In a double-ended hydraulic column, this is the half of the rod above the piston. A laser receiver's bracket sits on its top, held by one M12 screw that enters 19 mm. Two columns per machine make 300 a year. Measure from the piston's upper face. The lower rod passes through the piston with an M24 × 2 stud, 28 mm long, which this part must take and so clamp the piston. A gland with a 40 mm guide and seal slides along the rod. Its outer end lies 92 mm from the piston at one end of the stroke and 442 mm at the other. Oil pressure pulls the joint with 26 kN. A stalled machine adds a side force of up to 4.4 kN at the guide, 320 mm from the piston. Cement dust settles on the rod.

Seal and guide need a hard, smooth 40 mm surface, so I use hardened shaft steel, turned, ground to 39.94 mm and hard chromed. The rod is 569 mm long, which keeps the bracket clear of the gland at full stroke.

The lower end is tapped M24 × 2 for 32 mm, deeper than the stud, so the flat end face clamps the piston before the thread bottoms. Side force bends this hollow section with 4.4 × 0.32 = 1.4 kN m, about 260 MPa. Soft bar would leave little margin. Whether the clamped face stays closed under that load is to be tested.

The top is tapped M12, 24 mm deep. Two spanner flats, 36 mm across, lie from 527 to 549 mm. In work the seal never passes 442 mm, so it stays clear of their edges. A slim taper at the top leads the seals on at assembly.

The part in CadQuery (millimetres):

```python
"""Upper rod."""

import cadquery as cq

SIDES = (-1, 1)  # right, left
PIN_FIT = 0.06
LIFT_RANGE = (-150, 200)
BARREL_Z = 618
BARREL_L = 581
ROD_D = 40
GLAND_FLANGE = 6
GLAND_L = 92
PISTON_L = BARREL_L - 2 * (GLAND_L - GLAND_FLANGE) - (LIFT_RANGE[1] - LIFT_RANGE[0])
PISTON_Z = BARREL_Z + GLAND_L - GLAND_FLANGE - LIFT_RANGE[0]
ROD_THREAD, ROD_STUD, ROD_TOP, MAST_THREAD = 24, 28, 1482, 24  # M24 x 2
ROD_FLATS = (36, 22)
ROD_FLATS_Z = 20


def core(thread, pitch):
    """The stock drill for a thread."""
    return round(thread - pitch, 1) if thread < 15 else round(2 * (thread - pitch)) / 2


def tap(body, face, thread, pitch, depth):
    """Blind tapped holes: the thread, and the core hole three pitches deeper."""
    body = body.faces(face).workplane().hole(thread, depth)
    return body.faces(face).workplane().hole(core(thread, pitch), depth + 3 * pitch)


def spanner_flats(across, low, high):
    return (
        cq.Workplane("XY", origin=(0, 0, low))
        .pushPoints([(side * (across + ROD_D) / 2, 0) for side in SIDES])
        .rect(ROD_D, 2 * ROD_D)
        .extrude(high - low)
    )


d, length = ROD_D - PIN_FIT, ROD_TOP - PISTON_Z - PISTON_L
rod = (
    cq.Workplane("XZ")
    .polyline([(0, 0), (d / 2, 0), (d / 2, length - 3), (d / 2 - 1, length), (0, length)])
    .close()
    .revolve(360, (0, 0, 0), (0, 1, 0))
)
rod = tap(rod, "<Z", ROD_THREAD, 2, ROD_STUD + 4)
rod = tap(rod, ">Z", 12, 1.75, MAST_THREAD)
rod = rod.cut(
    spanner_flats(ROD_FLATS[0], length - ROD_FLATS_Z - ROD_FLATS[1], length - ROD_FLATS_Z)
)

result = rod
```
